Users switch a remote control on by pushing this piece sideways with a thumb. It drives a slide switch on the board beneath, whose lever is 4 x 3 mm in section, stands 4 mm high, ends 2 mm below the floor of a recess in the remote's face and travels 4 mm. The recess is 1.2 mm deep and round-ended, 21.2 x 7.4 mm, and a slot of 11.1 x 5.9 mm leads through its floor to the lever. It is fitted from outside after the shells are closed, must not drag on the shell or come off in use, and 200,000 are made yearly.

The lever is out of a thumb's reach below the recess, so the slider is a plate above with a stem that goes down through the slot. The stem measures 6.3 x 5.3 mm and takes 2.8 mm of the lever into a close pocket, where four crush ribs grip it. Pressing it on from outside is the whole assembly.

The plate is 16.4 x 6.8 mm. With 4 mm of travel that leaves 0.4 mm at each end of the recess, so the switch's own stops end the motion. It floats 0.3 mm above the recess floor and does not drag. At either end of its travel it hides the slot but for the corners.

A 4 mm square knob, 1.4 mm high with three grooves across it, gives the thumb its hold. It is moulded in ABS, and a small pocket above the lever keeps the middle from becoming a thick lump that would sink.

CAD program (CadQuery, mm):

```python
"""Slider. x runs along its travel, z up from the seam of the remote's shells: the recess floor is at SLIDER_Z, the board's upper face at PAD_BOARD_Z."""

import cadquery as cq

DRAFT = 0.7  # degrees, on the stem and the small pocket above the lever; the knob has 8, the plate's rim and the lever's pocket none
CRUSH = 0.1  # each side, on the ribs of the press fits: twice what a moulded bore varies
LARGE_SWITCH = dict(long=12.7, wide=6.9, high=8, turn=0, lever=(4, 3, 4), travel=4, pitch=4.7, pin=1.2, hole=1.5)
SLIDER_GAP = 0.3
SLIDER_L = 16.4
SLIDER_W = 6.8
SLIDER_Z = 10.5
SLIDER_KNOB = 4
SLIDER_STEM = (6.3, 5.3)
KNOB_RIBS, KNOB_PITCH = 4, 0.9  # across the slider's knob
PAD_BOARD_Z = -3.5


def block(length, width, z0, z1, draft=DRAFT):
    """A rectangle about the z axis at z0, extruded to z1 and narrowing on the way."""
    return cq.Workplane("XY", origin=(0, 0, z0)).rect(length, width).extrude(z1 - z0, taper=draft)


def crush_rib(face, mouth, end, crush=CRUSH):
    """A sharp rib in the wall of a socket, whose guest has its face at x = face. It rises from the mouth's side."""
    rows = ((mouth, face + 0.1), (mouth + 0.8, face - crush), (end, face - crush))
    wires = [
        cq.Wire.makePolygon([cq.Vector(face + 0.35, -0.5, z), cq.Vector(face + 0.35, 0.5, z), cq.Vector(tip, 0, z)], close=True)
        for z, tip in rows
    ]
    return cq.Workplane(obj=cq.Solid.makeLoft(wires, True))


long, wide, out = LARGE_SWITCH["lever"]
top, face = PAD_BOARD_Z + LARGE_SWITCH["high"] + out, SLIDER_Z + 1.7

slider = (
    cq.Workplane("XY", origin=(0, 0, SLIDER_Z + SLIDER_GAP))
    .slot2D(SLIDER_L, SLIDER_W)
    .extrude(face - SLIDER_Z - SLIDER_GAP)
    .faces(">Z")
    .edges()
    .fillet(0.5)
)
slider = slider.union(block(SLIDER_KNOB, SLIDER_KNOB, face, face + 1.4, 8))

groove = (
    cq.Workplane("XZ")
    .polyline([(-0.35, face + 1.5), (0, face + 1.1), (0.35, face + 1.5)])
    .close()
    .extrude(SLIDER_KNOB / 2, both=True)
)
for i in range(KNOB_RIBS - 1):
    slider = slider.cut(groove.translate(((i - (KNOB_RIBS - 2) / 2) * KNOB_PITCH, 0, 0)))

slider = slider.union(block(*SLIDER_STEM, SLIDER_Z + SLIDER_GAP, top - 2.8))
slider = slider.cut(block(long + 0.02, wide + 0.02, top - 3, top, 0))

rib = crush_rib(wide / 2, top - 2.7, top)
for turn in (-90, 90):
    for y in (-long / 4, long / 4):
        slider = slider.union(rib.translate((0, y, 0)).rotate((0, 0, 0), (0, 0, 1), turn))

slider = slider.cut(block(2.6, 2, top, face - 0.5))

result = slider
```
